A drone's folding arm is locked by hand with a threaded sleeve that closes round two half-barrels. Please design the sleeve. Each craft has four, which makes 8,000 a year.

Distances run outward along the arm from the fold axis. A flange face is at 12 mm. The closed barrel is 47 mm across, with a right-hand thread: crest 50.4 mm, 2.3 mm wide, pitch 6 mm, flanks 15°, three turns from 18.5 to 36.5 mm. Up to 19.5 mm one half has a cove of 14 mm radius at its root. From 46 to 52 mm the barrel tapers to 45.4 mm. A ring of 44.4 mm follows up to 70 mm, then plain 40 mm tube, along which the sleeve slides when open.

The sleeve must take the play out of the joint, which bends with 132 N m at the fold axis. It must not work loose in vibration. Users wear wet gloves, and there is grit and pesticide about.

The sleeve has to pull two halves together and stay put. At 6 mm pitch on a mean diameter near 49 mm the lead angle is about 2 degrees, so friction above 0.04 holds it at rest. Vibration can make the flanks slip, though, and with the thread alone the sleeve would creep open and an arm could fold in flight. Its rim therefore has 18 notches between the ribs, 4 mm wide and 5.5 mm deep, and I ask the flange's designer for a sprung pawl that drops into them until a thumb lifts it. No arm may fly without that pawl, or before the cone is hand-tight and the pawl has dropped in. It springs out along the arm and reaches 5 mm from the flange, so 3 mm of it lie in the notch, and it keeps outside a radius of 26 mm, clear of the cove. It meets the rim half a turn before the cone is tight. Its nose therefore slopes at 45° on the side that the notches strike in tightening, so that they push it back, and is square on the side that stops loosening. On the way it clicks into eight notches before the cone is tight, so a click alone does not show that the arm is locked. One notch is 0.33 mm of travel, or about 0.04 mm of radial play, which is too much to give back. The pawl's screw therefore needs a slot, curved round the arm, that lets it shift by one notch, 9.4 mm along the rim, and each pawl is set to drop in when the cone is hand-tight. At 3.8 mm it is 0.2 mm narrower than its notch, so the sleeve can then back off by only 0.007 mm of travel, or 0.001 mm on the radius, and the cone stays tight. Once wear leaves the cone slack in the last notch that a hand can reach, the pawl must be set again before the next flight.

The thread has 0.25 mm of radial play at its crests, so the joint is centred by the inner cone alone. It matches the barrel's taper and squeezes the halves onto the tube. The last 2 mm of travel close 0.27 mm of radial play.

I mould the body in PA6-GF30 with cone, grip ribs and notches, and cut the thread on a lathe, which saves an unscrewing core. A relief groove behind the thread gives the tool its run-out.

The mouth is opened by 1.8 mm on the radius over 5 mm, to pass the barrel's cove. The sleeve is 61 mm long, so it covers the ring, and a lip with 0.4 mm of clearance round the tube keeps coarse grit out at that end. Finer grit passes it, and the mouth stands 2 mm off the flange, so thread, cone and notches must be rinsed clean before an arm is locked. Eighteen ribs give wet gloves a hold.

The part in FreeCAD (millimetres):

```python
"""Lock sleeve. The nut that locks an arm: its thread takes both hinge halves, and its cone squeezes the tongue (the half-barrel with the cove) onto the tube.
z = 0 is the sleeve's mouth, 14 mm out from the fold axis when locked; z runs outward along the arm."""

import math
import FreeCAD as App
import Part
from FreeCAD import Vector

LEAD_IN = 0.5
SHELL_R, CONE_START, CONE_END, CONE_R = 23.5, 46, 52, 22.7  # the sleeve's last 2 mm take up 0.27 of play on the radius
RING_R = 22.2
SLEEVE_AT, SLEEVE_LENGTH = 14, 61
SLEEVE_OUTSIDE = [(27.9, 0), (27.5, 29), (26.2, 46), (25, 48), (24.8, 59.5), (23.5, SLEEVE_LENGTH)]
SLEEVE_RIBS, SLEEVE_RIB = 18, ((27, 0, 2), (25.7, 45, 1.4))  # radius of its axis, z and size at each end; the rib is an ellipse, its half-axes 0.75 (radial) and 1.2 times the size
LOCK_PITCH = 6
LOCK_FLANK = 15
LOCK_GROOVE = (25.45, 2.6)
SLEEVE_BORE_R, SLEEVE_RELIEF, SLEEVE_LIP = 24, (25.7, 21, 28), (20.4, 58.5)
SLEEVE_LEAD_IN = (1.8, 5)  # clears the tongue's cove until the sleeve meets the flange: wide, deep
SLEEVE_NOTCH = (4, 5.5, 0.6)  # in the rim, between the ribs, for the flange's pawl: wide at the mouth, deep, draft in degrees
SLEEVE_PLAY = 0.22  # on the radius, so that only the cones meet

ORIGIN, Z_AXIS = Vector(0, 0, 0), Vector(0, 0, 1)


def profile(points):
    """A closed wire in the XZ plane through points (radius, z)."""
    corners = [Vector(r, 0, z) for r, z in points]
    return Part.makePolygon(corners + corners[:1])


def thread_turns(root, tip, flank, pitch, start, turns):
    """Whole turns of a right-hand thread about z, from the +x side at height start. tip: its radius and width."""
    crest, crest_width = tip
    root_width = crest_width + 2 * (crest - root) * math.tan(math.radians(flank))
    helix = Part.Wire(Part.makeHelix(pitch, pitch, root).Edges)
    section = profile([(root, -root_width / 2), (crest, -crest_width / 2), (crest, crest_width / 2), (root, root_width / 2)])
    turn = helix.makePipeShell([section], True, True)
    return [turn.translated(Vector(0, 0, start + k * pitch)) for k in range(turns)]


def nut_bore(bore_r, relief, lead_in=(LEAD_IN, LEAD_IN)):
    """The bore for a chased thread, with its lead-in and the relief in which the thread runs out"""
    (relief_r, start, end), (wide, deep) = relief, lead_in
    section = profile([(0, 0), (bore_r + wide, 0), (bore_r, deep), (bore_r, start), (relief_r, start), (relief_r, end),
                       (bore_r - 2, end), (bore_r - 2, start), (0, start)])
    return Part.Face(section).revolve(ORIGIN, Z_AXIS, 360)


def sleeve_blank():
    """The lock sleeve as it leaves the mould, with stock in the bore for its thread."""
    lip_r, lip_z = SLEEVE_LIP
    cone_mouth = CONE_START - SLEEVE_PLAY * (CONE_END - CONE_START) / (SHELL_R - CONE_R)
    section = profile(SLEEVE_OUTSIDE + [(lip_r, SLEEVE_LENGTH), (lip_r, lip_z), (RING_R + 0.25, lip_z), (CONE_R, CONE_END - SLEEVE_AT),
                                        (SHELL_R + SLEEVE_PLAY, cone_mouth - SLEEVE_AT), (SLEEVE_BORE_R, 0)])
    sleeve = Part.Face(section).revolve(ORIGIN, Z_AXIS, 360)

    ends = []
    for r, z, size in SLEEVE_RIB:
        ellipse = Part.Ellipse(Vector(r, 1.2 * size, z), Vector(r - 0.75 * size, 0, z), Vector(r, 0, z))
        ends.append(Part.Wire(ellipse.toShape()))
    grip = Part.makeLoft(ends, True)
    step = 360 / SLEEVE_RIBS
    sleeve = sleeve.fuse([grip.rotated(ORIGIN, Z_AXIS, (k + 0.5) * step) for k in range(SLEEVE_RIBS)]).removeSplitter()

    wide, deep, angle = SLEEVE_NOTCH
    lean = deep * math.tan(math.radians(angle))
    x = SLEEVE_BORE_R - 1
    corners = [Vector(x, -wide / 2 - lean, -deep), Vector(x, wide / 2 + lean, -deep),
               Vector(x, wide / 2 - lean, deep), Vector(x, lean - wide / 2, deep)]
    notch = Part.Face(Part.makePolygon(corners + corners[:1])).extrude(Vector(2 * wide, 0, 0))
    return sleeve.cut([notch.rotated(ORIGIN, Z_AXIS, k * step) for k in range(SLEEVE_RIBS)])


sleeve = sleeve_blank().cut(nut_bore(SLEEVE_BORE_R, SLEEVE_RELIEF, SLEEVE_LEAD_IN))
for turn in thread_turns(SHELL_R - 0.3, LOCK_GROOVE, LOCK_FLANK, LOCK_PITCH, -LOCK_PITCH, 5):
    sleeve = sleeve.cut(turn)

result = sleeve
Part.show(result)
```
